- Job: the inner of two toothed jaws that close under a staple's crown. Datum: pivot axis, x towards the teeth, z up, outer jaw lying below.
- Outer jaw: 8.8 mm between walls; floor at z −7.5, flat for 7.8 mm of its width; web 1 mm thick, rear edge at x −0.4. Its points are at (47.2, 6.5).
- Motion: webs 26° apart when open, 2° when shut. This jaw provides both stops.
- Pivot: 3.0 mm rivet. A spring pushes this web open with up to 180 N·mm.
- Lock bolt, through one wall: 3.8 mm high, from 1.4 mm behind its axis to 0.9 ahead, with a 1.8 mm arm 2.8 mm behind. At (10, 1.2) it must clear this jaw throughout. With the jaws shut it slides 4 mm, 30° downward, and must then hold them and be stopped.
- Grip: three 2.0 mm pegs through the web at 25, 34 and 41 mm.
- Load: 50 N at 33.7 mm.
- Damp hands; 500,000 a year.

This jaw has to turn, stop itself twice and catch a bolt, and one folded strip does all three. It is 1 mm DC01 steel from a progressive die, case hardened for the teeth, nickel plated and baked.

At 8.6 mm wide it has 0.1 mm of play a side. The teeth lean in 7°, so the points pass 0.8 mm inside the outer ones when centred, and still inside them when that play lets them wander.

The feet end the closing stroke. They lean in 15° to land on the floor's flat, clear of its bends. Two tails behind the pivot meet the outer web's rear edge when open.

Only the bolt's wall has a window, open towards the outer jaw so that it swings past the bolt. Ahead of it is a hook. Its ledge slopes 40° against the bolt's 30° path, so the spring pushes the bolt forward; an upright face stops it there. The hook's neck is the weak point, estimated to yield from 55 N at the grip.

CAD program (FreeCAD, mm):

```python
"""Upper jaw, the inner one. Drawn turned over about x from the brief's datum: origin on the pivot, x towards the teeth, its own web below."""

from math import cos, radians, sin, tan
import FreeCAD as App
import Part
from FreeCAD import Vector

OPENING = 26  # between the webs, at rest
STROKE = 24
SHEET = 1.0
BEND_R = 0.5
LOWER_W = 10.8
UPPER_W = 8.6
BACK = -8.5  # outer face of the web
FLOOR = BACK + SHEET
WALL_FOOT = FLOOR + BEND_R
WEB_REAR, WEB_FRONT, NOSE = -2.4, 46.2, 48.0
LOWER_WEB_REAR = -0.4  # rear edge of the outer jaw's web, where the tails stop
STUB_W, STUB_L = 4.5, 0.5  # what the carrier leaves on the front of each web
WAIST, WAIST_X, WAIST_R = -0.2, 22, 6
LOBE, LOBE_X = 5.7, 17.2
EYE_R = 4.5
CLAW_R, TIP_R = 8.5, 0.05  # the points get under a staple's 0.4 wire
TOES = (38, 50, 0.5, 7)  # the points pass 0.8 inside the outer ones; side play lets them stray 0.35
FEET = (5, 20, 5.9, 15)  # closing stop: both land on the flat of the outer web, clear of its bends
TAILS = (-7, 0, 4.8, 15)  # opening stop: both butt on the outer web's rear edge
LEANS = [TOES, FEET, TAILS]
LANDING = FLOOR - 0.07  # the feet's ends, before they lean in
TAIL_END, TAIL_W = -8.6, 2.0
RIVET_D = 3.0
RIVET_PLAY = 0.2  # in all four holes
LOCK_AT = (10, 1.2)  # unlocked
LOCK_SLOPE = 30
LOCK_TRAVEL = 4.0  # the bolt's slide down that slope, with the jaws shut
BOLT_D = 3.8
BOLT_FRONT = 0.9
HOOK_X = 11.5  # its rear edge swings past the unlocked bolt
LEDGE_SLOPE, LEDGE_PLAY = 40, 0.3  # steeper than the track, so the spring draws the bolt home
POCKET_FLOOR, POCKET_TOP = -3.3, -1.5


def turned(x, y, angle):
    """A point turned about the origin, in degrees."""
    a = radians(angle)
    return x * cos(a) - y * sin(a), x * sin(a) + y * cos(a)


def shut(x, z, radius, squeeze=STROKE):
    """A corner given on the lower jaw, as it lies on the upper jaw when the jaws are shut, or squeezed so far."""
    x, z = turned(x, z, squeeze - OPENING)
    return x, -z, radius


def track(along, across):
    """A point given along and across the track, from the unlocked pin."""
    x, z = turned(along, across, -LOCK_SLOPE)
    return LOCK_AT[0] + x, LOCK_AT[1] + z


LOCKED_X, LOCKED_Z = track(LOCK_TRAVEL, 0)
LEDGE_Z = LOCKED_Z - (BOLT_D / 2 + LEDGE_PLAY) / cos(radians(LEDGE_SLOPE))  # under the locked bolt's middle
LEDGE_RISE = tan(radians(LEDGE_SLOPE))
WINDOW = [shut(6.2, 1.8, 1), shut(8.9, 4.0, 1.5), shut(17.1, 1.0, 1.5), shut(17.1, -2.0, 1.4)]
HOOK = [shut(LOCKED_X + BOLT_FRONT, POCKET_TOP, 0.4), shut(LOCKED_X + BOLT_FRONT, POCKET_FLOOR, 0.5),  # this face stops the bolt
        shut(LOCKED_X + (LEDGE_Z - POCKET_FLOOR) / LEDGE_RISE, POCKET_FLOOR, 1), shut(HOOK_X, LEDGE_Z + (LOCKED_X - HOOK_X) * LEDGE_RISE, 0.4),
        shut(10, -7.1, 0.8), shut(16.9, LANDING, 3), shut(18.2, LANDING, 0.8), shut(18.7, -4.1, 3)]
CLAW = [(WAIST_X, WAIST, WAIST_R), (44.2, WAIST, CLAW_R), (47.2, 6.5, TIP_R), (NOSE, -0.5, 60), (NOSE, -6.7, 0.8), (WEB_FRONT, WALL_FOOT, 0)]
EYE = [(WEB_REAR, WALL_FOOT, 0), (-EYE_R, -5.8, 2), shut(LOWER_WEB_REAR - TAIL_W, TAIL_END, 1.5, squeeze=0),
       shut(LOWER_WEB_REAR, TAIL_END, 0.4, squeeze=0), shut(LOWER_WEB_REAR, -6.4, 1, squeeze=0), (-1.2, EYE_R, 1.5)]
FOOT = [(8.6, LOBE, 0.5), shut(9.3, LANDING, 0.5), shut(11.7, LANDING, 0.5), (11.6, LOBE, 0.5)]
PLAIN_WALL = [*EYE, (1.5, EYE_R, 2), *FOOT, (LOBE_X, LOBE, 1), *CLAW]
LOCK_WALL = [*EYE, (EYE_R, EYE_R, 2), *WINDOW, *HOOK, *CLAW]
PEG_HOLE = 2.2
UPPER_PEGS = [(25, 0), (34, 0), (41, 0)]  # uneven pitches: no grip fits turned round or on the other jaw


def wall(corners, y):
    """A wall from corners (x, z, radius), one sheet thick from y towards -y. The first and last corners are sharp."""
    points = [Vector(x, y, z) for x, z, _ in corners]
    edges = []
    last = points[0]
    for i in range(1, len(corners) - 1):
        corner, radius = points[i], corners[i][2]
        back = (points[i - 1] - corner).normalize()
        ahead = (points[i + 1] - corner).normalize()
        half = back.getAngle(ahead) / 2
        reach = radius / tan(half)
        start, end = corner + back * reach, corner + ahead * reach
        middle = corner + (back + ahead).normalize() * (radius / sin(half) - radius)
        edges.append(Part.LineSegment(last, start).toShape())
        edges.append(Part.Arc(start, middle, end).toShape())
        last = end
    edges.append(Part.LineSegment(last, points[-1]).toShape())
    edges.append(Part.LineSegment(points[-1], points[0]).toShape())
    return Part.Face(Part.Wire(edges)).extrude(Vector(0, -SHEET, 0))


def block(z, width, height):
    """A block as long as the web, standing on z."""
    return Part.makeBox(WEB_FRONT - WEB_REAR, width, height, Vector(WEB_REAR, -width / 2, z))


def rounded_block(z, width, radius):
    """A block from z up to the pivot's height, with its two long bottom edges rounded."""
    solid = block(z, width, -z)
    edges = [e for e in solid.Edges if e.BoundBox.ZMax < z + 0.01 and e.BoundBox.XLength > 1]
    return solid.makeFillet(radius, edges)


# A strip folded to a U: the web with its bends, then the walls
web = (
    rounded_block(BACK, UPPER_W, BEND_R + SHEET)
    .cut(rounded_block(FLOOR, UPPER_W - 2 * SHEET, BEND_R))
    .common(block(BACK, UPPER_W, WALL_FOOT - BACK))
)
stub = Part.makeBox(2 * STUB_L, STUB_W, SHEET, Vector(WEB_FRONT - STUB_L, -STUB_W / 2, BACK))
peg_holes = [Part.makeCylinder(PEG_HOLE / 2, SHEET, Vector(x, y, BACK)) for x, y in UPPER_PEGS]
rivet_holes = Part.makeCylinder((RIVET_D + RIVET_PLAY) / 2, 2 * UPPER_W, Vector(0, -UPPER_W, 0), Vector(0, 1, 0))
jaw = (
    web.fuse(wall(PLAIN_WALL, SHEET - UPPER_W / 2))
    .fuse(wall(LOCK_WALL, UPPER_W / 2))
    .fuse(stub)
    .cut(Part.makeCompound(peg_holes))
    .cut(rivet_holes)
    .removeSplitter()
)

# Toes, feet and tails lean in about the walls' outer faces
for start, end, z, angle in LEANS:
    above = Part.makeBox(end - start, LOWER_W, CLAW_R, Vector(start, -LOWER_W / 2, z))
    upright = jaw.common(above)
    jaw = jaw.cut(above)
    for solid in upright.Solids:
        side = 1 if solid.CenterOfMass.y > 0 else -1
        y = side * UPPER_W / 2
        jaw = jaw.fuse(solid.rotated(Vector(0, y, z), Vector(1, 0, 0), side * angle))

result = jaw.removeSplitter()
Part.show(result)
```
